- Replaceable plain bearing between a fixed plastic axle stub and a pool cleaner's wheel; 160,000 a year.
- Datum: chassis side, distances outward along the axle.
- Stub: 20 mm across at 0, tapering 0.6 degrees a side, end at 48.8. Two opposite slots in its end are 3.3 wide and 3 deep.
- The stub is hollow, 14.8 mm across inside at 29 and 15.2 mm at its end. Inside it a boss ends at 29 mm, with a 3.4 mm hole down its middle.
- Wheel hub: from 6 to 48.5 mm. Its bore is 25.7 mm at the inner end and widens 0.6 degrees a side outward. A fixed ring at 5.7 stops it inward; this part must stop it outward.
- Load when the drive jams: 140 N from the track and 204 N from the drive gear, at worst in the same direction. Speed 28 rpm.
- Wet, gritty, never greased. The owner changes it with a screwdriver.

At worst the two forces add up to 344 N. On a journal 25.4 mm across and about 42 mm long that is only 0.32 N/mm², so wear by grit matters more than strength. Acetal slides well in water without grease, and it moulds cleanly.

The sleeve's outside follows the taper of the wheel's bore with 0.15 mm of clearance all round. Its wall is 2.7 mm at the inner end and 3.6 mm at the outer. A flange 34 mm across and 2.5 mm thick stands 0.3 mm off the hub and keeps the wheel on.

Two keys, 3 mm wide, enter the stub's slots. The sleeve therefore can't turn, and the stub doesn't wear. Grit wears both the sleeve and the wheel's bore, so the bore is looked at whenever the sleeve is changed, and a worn wheel is changed too. A central tube reaches down to the boss at 29 mm. One 4.2 mm screw through it clamps the bearing straight against that boss.

CAD program (build123d, mm):

```python
"""Wheel bearing. Sleeve, keyed to the axle stub; the wheel runs on it, behind its flange."""

import math
from build123d import *

FINE_DRAFT = 0.6  # degrees a side, inside and outside the sleeve
CLEAR = 4.5
WHEEL_HUB_Z = 6
STUB_D, STUB_END, STUB_BOSS_END, JOURNAL_D = 20, 48.8, 29, 25.4
STUB_KEY = 3


def point(axis, u, v, at):
    """The point (u, v) of a sketch that lies square to the axis: (y, z) for x, (x, z) for y, (x, y) for z."""
    return Vector({"x": (at, u, v), "y": (u, at, v), "z": (u, v, at)}[axis])


def slope(degrees):
    return math.tan(math.radians(degrees))


def rectangle(u0, u1, v0, v1, radius=0):
    return [(u0, v0, radius), (u1, v0, radius), (u1, v1, radius), (u0, v1, radius)]


def inset(points, by):
    """The outline moved inward; a third number is a corner's radius."""
    flat = [Vector(p[:2]) for p in points]
    hand = math.copysign(1, sum(a.cross(b).Z for a, b in zip(flat, flat[1:] + flat[:1])))
    moved = []
    for before, here, after, given in zip(flat[-1:] + flat, flat, flat[1:] + flat[:1], points):
        a, b = (here - before).normalized(), (after - here).normalized()
        shift = Vector(-a.Y - b.Y, a.X + b.X) * (hand * by / (1 + a.dot(b)))
        radius = given[2] if len(given) > 2 else 0
        moved.append((here.X + shift.X, here.Y + shift.Y, radius and max(radius - by * math.copysign(1, hand * a.cross(b).Z), 0.4)))
    return moved


def outline(axis, points, at):
    """A closed wire through the points, with their corner radii."""
    flat, corners = [point(axis, *p[:2], at) for p in points], []
    for before, here, after, given in zip(flat[-1:] + flat, flat, flat[1:] + flat[:1], points):
        radius = given[2] if len(given) > 2 else 0
        a, b = (before - here).normalized(), (after - here).normalized()
        half = math.radians(a.get_angle(b)) / 2
        corners.append([here + a * (radius / math.tan(half)), here + (a + b).normalized() * (radius / math.sin(half) - radius), here + b * (radius / math.tan(half))] if radius else [here])
    edges = []
    for corner, following in zip(corners, corners[1:] + corners[:1]):
        edges += [Edge.make_three_point_arc(*corner)] if len(corner) == 3 else []
        edges.append(Edge.make_line(corner[-1], following[0]))
    return Wire(edges)


def stack(axis, *levels):
    """A ruled loft through (place, outline) pairs."""
    return Solid.make_loft([outline(axis, points, at) for at, points in levels], ruled=True)


def prism(axis, points, start, end, draft=0):
    """An outline extruded from start to end; draft narrows it on the way."""
    if draft:
        return stack(axis, (start, points), (end, inset(points, abs(end - start) * slope(draft))))
    return Solid.extrude(Face(outline(axis, points, start)), point(axis, 0, 0, end - start))


def around(solid, count, first=0):
    return [solid.rotate(Axis.Z, first + 360 * k / count) for k in range(count)]


less = (STUB_END - WHEEL_HUB_Z) * slope(FINE_DRAFT)
stub_r = STUB_D / 2 + 0.1 - WHEEL_HUB_Z * slope(FINE_DRAFT)
with BuildPart() as bearing:
    with BuildSketch(Plane.XZ):
        Polygon(
            (stub_r + 0.4, WHEEL_HUB_Z), (JOURNAL_D / 2 - 0.5, WHEEL_HUB_Z), (JOURNAL_D / 2, WHEEL_HUB_Z + 1), (JOURNAL_D / 2 + less, STUB_END), (17, STUB_END), (17, STUB_END + 2.5),
            (CLEAR / 2 + 0.25, STUB_END + 2.5), (CLEAR / 2, STUB_BOSS_END), (4.1, STUB_BOSS_END), (4.4, STUB_END), (stub_r - less, STUB_END), (stub_r, WHEEL_HUB_Z + 1), align=None,
        )
    revolve(axis=Axis.Z)
    add(around(prism("z", rectangle(3.5, STUB_D / 2 + 1, -STUB_KEY / 2, STUB_KEY / 2), STUB_END - 2.6, STUB_END + 1), 2))

result = bearing.part
```
